- Hangs the top of a front mudguard from the bolt that also holds the front brake.
- Datum: the bolt's axis, where it leaves the flat rear face of an 18 mm washer behind the fork crown. Directions are along and square to the steering axis.
- An M6 lock nut, 10 mm across flats, clamps the part against that washer.
- The mudguard's fixing point is 16.3 mm behind and 27.8 mm below the datum, on the guard's outer surface. The surface there falls 18° towards the rear.
- An M4 button-head screw fixes the guard, with its nut inside.
- The guard weighs about 0.15 kg. At 10 g that is 15 N, and the part may have to take all of it.
- Outdoor air, but no regular rain.
- One a year.

Two flat seats at an angle ask for a folded strip. The first seat stands along the steering axis and the second follows the guard, so one bend of 72° joins them.

The strip is S235, 2 mm thick and 16 mm wide, laser-cut with its outline and then folded on a 2 mm inside radius. At the fold the guard's 15 N acts on about 16 mm: 240/(16 × 2²/6) = 23 MPa. S235 folds easily and is strong enough by a wide margin. Zinc plating protects it.

The 6.6 mm bolt hole is 9 mm from the upper end and almost 22 mm from the corner of the fold, so the nut lies flat. The 4.5 mm hole for the guard is 8 mm from the other end.

The model, in build123d:

```python
"""Guard tab.

The origin is on the steering axis, with Z up along it and X forward, square to it. The brief's datum is at (-20, 0, -29).
"""

from functools import cache
from math import cos, radians, sin, tan
from build123d import *

CLEAR = {3: 3.4, 4: 4.5, 5: 5.5, 6: 6.6, 8: 9}  # ISO 273 medium holes


def polar(r, angle, centre=(0, 0)):
    return centre[0] + r * cos(radians(angle)), centre[1] + r * sin(radians(angle))


HEAD_RAKE = 15
FORK_OFFSET = 32
FORK_L = 267
CROWN_D = 35
BLADE_AT = -29
SEAT_WASHER = (18, 2.5)
FRONT_GUARD_R = 221
FRONT_TAB = 123
TAB_T = 2
TAB_W = 16


def bent_line(points, radii):
    """Straights through the points, with an arc at each corner."""
    points = [Vector(p) for p in points]
    radii = radii if isinstance(radii, (list, tuple)) else [radii] * len(points)
    edges, start = [], points[0]
    for a, b, c, r in zip(points, points[1:], points[2:], radii):
        into, out = (b - a).normalized(), (c - b).normalized()
        cut = r * tan(radians(into.get_angle(out)) / 2)
        if (b - into * cut - start).length > 1e-4:
            edges.append(Edge.make_line(start, b - into * cut))
        if cut > 1e-6:
            edges.append(Edge.make_tangent_arc(b - into * cut, into, b + out * cut))
        start = b + out * cut
    if (points[-1] - start).length > 1e-4:
        edges.append(Edge.make_line(start, points[-1]))
    return Wire(edges)


def outline(points, r=0):
    """A flat face through (x, y); a third number is that corner's radius."""
    flat = [p[:2] for p in points]
    start = (Vector(flat[0]) + Vector(flat[-1])) / 2
    face = Face(bent_line([start, *flat, start], [p[2] if len(p) > 2 else r for p in points]))
    return face if face.normal_at().Z > 0 else -face


def notch(d, place, reach=600):
    """A round hole along Z of the place, reach long and centred on it."""
    with Locations(place):
        Cylinder(d / 2, reach, mode=Mode.SUBTRACT)


def folded(points, t, y0, y1, plane=Plane.XZ):
    """Sheet of thickness t whose middle follows the points, folded on a radius of one thickness."""
    line = [plane.from_local_coords((u, v, -y1)) for u, v in points]
    heading = (line[1] - line[0]).normalized()
    edge = Plane(line[0], x_dir=plane.z_dir, z_dir=heading) * outline([(0, -t / 2), (y1 - y0, -t / 2), (y1 - y0, t / 2), (0, t / 2)])
    sweep(edge, bent_line(line, 1.5 * t))


BRAKE_HOLE = Pos(0, 0, BLADE_AT) * Rot(0, 90, 0)
TAB_X, TAB_SLOPE = -(CROWN_D + TAB_T) / 2 - SEAT_WASHER[1], FRONT_TAB - HEAD_RAKE - 90
TAB_HOLE = polar(FRONT_GUARD_R + TAB_T / 2, TAB_SLOPE + 90, (FORK_OFFSET, -FORK_L))
TAB_LINE = [(TAB_X, BLADE_AT + 9), (TAB_X, TAB_HOLE[1] + (TAB_X - TAB_HOLE[0]) * tan(radians(TAB_SLOPE))), polar(-8, TAB_SLOPE, TAB_HOLE)]


@cache
def make_guard_tab():
    with BuildPart() as p:
        folded(TAB_LINE, TAB_T, -TAB_W / 2, TAB_W / 2)
        notch(CLEAR[6], BRAKE_HOLE)
        notch(CLEAR[4], Pos(TAB_HOLE[0], 0, TAB_HOLE[1]) * Rot(0, -TAB_SLOPE, 0), 6)
    return p.part


result = make_guard_tab()
```
